This gear is one of three in the slow stage of a robot's gearbox.
- It meshes with a sun of 11 teeth and a ring of 46, both module 0.5 with a 20 degree pressure angle. The sun has a profile shift of 0.3 and the ring of 0.25.
- It turns on a hardened steel pin 3.175 mm in diameter, which stands 4.94 mm out of one carrier plate, 7.25 mm from the sun's axis.
- Two carrier plates leave 5.7 mm of axial room.
- At stall the pin carries 55 N, and in steady work 16 N at about 930 rpm.
- There is no room for a separate bearing. The gearbox is greased once and then shut.
- The sun is pushed in endways during assembly.
- Direction reverses often.
- 12,000 are needed each year.

With 17 teeth the gear meets the ring at its standard distance: (46 − 17) × 0.25 = 7.25 mm. The sun's standard distance would be 7.0 mm, and a profile shift of 0.25 on this gear, with the sun's 0.3, fills the difference.

At stall each tooth contact carries half the pin's load, about 28 N. Sintered steel, hardened, takes that, and 12,000 identical gears a year suit pressing.

The pores are filled with oil, so the gear is its own bearing. The pin reaches 4.8 mm into it, so in steady work the pressure is 16 / (3.175 × 4.8) = 1.05 MPa at 0.15 m/s. The bore is honed to 3.21 mm, which leaves 0.035 mm for the oil film.

A width of 5.4 mm leaves 0.3 mm of end play in all. The tooth ends are chamfered 0.4 mm to let the sun in, with a 0.15 mm land that spares the punch a feather edge.

The part in FreeCAD (millimetres):

```python
"""Second planet."""

import math
import FreeCAD as App
import Part
from FreeCAD import Vector

PRESSURE_ANGLE = 20
MODULE = 0.5
BACKLASH = 0.04
PLANET_TEETH = (14, 17)
PLANET_SHIFT = 0.25
PLANET_W = (3.6, 5.4)
PLANET_BORE = (3.4, 3.21)
TOOTH_LEAD, TOOTH_LAND, BORE_LEAD = 0.4, 0.15, 0.2  # lead-ins at the ends of the teeth and of a planet's bore


def polar(radius, degrees):
    return Vector(radius * math.cos(math.radians(degrees)), radius * math.sin(math.radians(degrees)), 0)


def tooth_outline(module, teeth, shift=0.0, backlash=0.0):
    """An involute spur gear with one tooth on +x."""
    angle, pitch = math.radians(PRESSURE_ANGLE), module * teeth / 2
    base = pitch * math.cos(angle)
    tip, root = pitch + module * (1 + shift), pitch - module * (1.25 - shift)
    thickness = module * (math.pi / 2 + 2 * shift * math.tan(angle)) - backlash

    def half(radius):
        roll = math.acos(min(1, base / radius))
        return math.degrees(thickness / (2 * pitch) + math.tan(angle) - angle - math.tan(roll) + roll)

    low = base if base > root + 0.1 else root
    flank = (low, (2 * low + tip) / 3, tip)
    step = 360 / teeth
    rising = [polar(r, -half(r)) for r in flank]
    falling = [polar(r, half(r)) for r in reversed(flank)]

    tooth = []
    if low > root:
        tooth.append(Part.LineSegment(polar(root, -half(low)), rising[0]).toShape())
    tooth.append(Part.Arc(*rising).toShape())
    tooth.append(Part.Arc(rising[-1], polar(tip, 0), falling[0]).toShape())
    tooth.append(Part.Arc(*falling).toShape())
    if low > root:
        tooth.append(Part.LineSegment(falling[-1], polar(root, half(low))).toShape())
    tooth.append(Part.Arc(polar(root, half(low)), polar(root, step / 2), polar(root, step - half(low))).toShape())

    edges = [edge.rotated(Vector(0, 0, 0), Vector(0, 0, 1), k * step) for k in range(teeth) for edge in tooth]
    return Part.Face(Part.Wire(edges))


def tip_radius(teeth, shift):
    """Of a gear in the gearbox."""
    return MODULE * (teeth / 2 + 1 + shift)


def tooth_lead_in(tip, z, way, land=TOOTH_LAND):
    """The chamfer at the teeth's ends; its land spares a punch or mould a feather edge."""
    end, inward = Vector(0, 0, z), Vector(0, 0, -way)
    ring = Part.makeCylinder(tip + 1, TOOTH_LEAD, end, inward)
    return ring.cut(Part.makeCone(tip - land - TOOTH_LEAD, tip - land, TOOTH_LEAD, end, inward))


def bore_lead_in(diameter, z, way, size):
    """The countersink at the mouth of a round bore."""
    return Part.makeCone(diameter / 2 + size, diameter / 2, size, Vector(0, 0, z), Vector(0, 0, -way))


stage = 1

outline = tooth_outline(MODULE, PLANET_TEETH[stage], PLANET_SHIFT, BACKLASH)
gear = outline.extrude(Vector(0, 0, PLANET_W[stage]))
gear = gear.cut(Part.makeCylinder(PLANET_BORE[stage] / 2, PLANET_W[stage]))
for z, way in ((0, -1), (PLANET_W[stage], 1)):
    gear = gear.cut(tooth_lead_in(tip_radius(PLANET_TEETH[stage], PLANET_SHIFT), z, way))
    gear = gear.cut(bore_lead_in(PLANET_BORE[stage], z, way, BORE_LEAD))

result = gear
Part.show(result)
```
